An obstacle radar of 95 g looks forward from beneath the equipment tray of a spray drone, and needs a mount. Take the tray's lower face, the radar's upright centre line and its flat back face as datums. The radar is 62 mm wide and 62 mm high, and its top is 32.5 mm below the tray. Its back has two M3 threads on the centre line, 44.5 and 72.5 mm below the tray. The tray, 3 mm thick, has two 4.5 mm holes 14 mm to each side of the centre line and 14 mm ahead of the back face. The radar's front must stay free. It flies in water spray and may see 10 g on landing. The yearly need is 150.

The threads are in the radar's back and the tray's holes are ahead of that face, so the bracket is an angle: a leg behind the radar and a foot that runs forward above it. The 32.5 mm under the tray leaves room for the foot, its nuts and a spanner.

It is cut by laser from 2 mm 5052 sheet, bent once at an inner radius of 2 mm, and anodised against the spray. The foot is 22 mm long and the leg 80.5 mm, which puts 8 mm of metal beyond the lower screw. It is 44 mm wide, narrower than the radar, with 8 mm from each foot hole's centre to the side edge and 6 mm to the front one.

At 10 g the radar pulls with 9.3 N at 63.5 mm below the tray, or 0.59 N m. The foot is weakest across its two holes: 590 / 23.3 mm³ = 25 MPa, well under what the sheet bears.

The model, in build123d:

```python
"""Radar bracket, drawn where it stands on the drone: the tray's lower face is at z = 366.5, the radar's centre line at x = 48 and its back face at y = -87; forward is -y."""

import math
from build123d import *

def hole(at, along, d, depth, **more):
    """A hole from its mouth. tap, tap_depth, pitch, ream, countersink, counterbore (d, depth), blind and flat (bottom) say more."""
    return dict(at=tuple(at), along=tuple(along), d=d, depth=depth, **more)


DOWN = (0, 0, -1)
M3_CLEAR = 3.4
M4_CLEAR = 4.5
SHEET_T = 2
BEND_R = 2
COLLAR_GAP = 0.5
RAIL_COLLAR = (16, 2.5, 14, 17, 23, 6)
RAIL_Z = 360
TRAY_Z = RAIL_Z + COLLAR_GAP + RAIL_COLLAR[5]
RADAR, RADAR_AT, RADAR_BOLT_XS, RADAR_BOLT_Y, RADAR_SCREW_ZS = (62, 20, 62), (48, -97, 303), (34, 62), -101, (294, 322)


def polar(r, angle, across=0):
    a = math.radians(angle)
    return r * math.cos(a) - across * math.sin(a), r * math.sin(a) + across * math.cos(a)


def cut_holes(holes):
    """Cuts holes from the piece that is being built; threads are drawn at their major diameter."""
    tools = []
    for h in holes:
        at = Plane(origin=Vector(h["at"]) - Vector(h["along"]) * 0.01, z_dir=h["along"])
        tools.append(Solid.make_cylinder(h.get("ream", h["d"]) / 2, h["depth"] + 0.02, at))
        if "tap" in h:
            tools.append(Solid.make_cylinder(h["tap"] / 2, h.get("tap_depth", h["depth"]) + 0.02, at))
        if "counterbore" in h:
            tools.append(Solid.make_cylinder(h["counterbore"][0] / 2, h["counterbore"][1] + 0.01, at))
        if "countersink" in h:
            tools.append(Solid.make_cone(h["countersink"] / 2, 1, h["countersink"] / 2 - 1, at))
    if tools:
        add(tools, mode=Mode.SUBTRACT)


def angle_section(foot, leg, angle, plane):
    """A bent sheet: the foot lies on the first axis and ends in the outer corner at the origin; the leg turns up by angle."""
    c, s = polar(1, angle)
    inner = (-SHEET_T * math.tan(math.radians(angle / 2)), SHEET_T)
    with BuildSketch(plane) as sketch:
        with BuildLine():
            Polyline((-foot, 0), (0, 0), (leg * c, leg * s), (leg * c - SHEET_T * s, leg * s + SHEET_T * c), inner, (-foot, SHEET_T), close=True)
        make_face()
        fillet(sketch.vertices().sort_by_distance((0, 0, 0))[0], BEND_R + SHEET_T)
        fillet(sketch.vertices().sort_by_distance((*inner, 0))[0], BEND_R)
    return sketch.sketch


RADAR_BACK = RADAR_AT[1] + RADAR[1] / 2 + SHEET_T
RADAR_BRACKET = ((RADAR_AT[0], RADAR_BACK, TRAY_Z), (0, 1, 0), DOWN, 22, TRAY_Z - RADAR_SCREW_ZS[0] + 8, 90, 44,
                 [(RADAR_BACK - RADAR_BOLT_Y, x - RADAR_AT[0], M4_CLEAR) for x in RADAR_BOLT_XS], [(TRAY_Z - z, 0, M3_CLEAR) for z in RADAR_SCREW_ZS])
size = RADAR_BRACKET
more = ()

corner, way, side, foot, leg, angle, width, foot_holes, leg_holes = size
at = Plane(origin=corner, x_dir=way, z_dir=side)
c, s = polar(1, angle)
with BuildPart() as part:
    extrude(angle_section(foot, leg, angle, Plane(origin=corner, x_dir=way, z_dir=-at.y_dir)), width / 2, both=True)
    cut_holes([hole(at.from_local_coords((-a, b, 0)), side, d, SHEET_T) for a, b, d in foot_holes])
    cut_holes([hole(at.from_local_coords((a * c, b, a * s)), at.z_dir * c - at.x_dir * s, d, SHEET_T) for a, b, d in leg_holes])
    cut_holes(more)

result = part.part
```
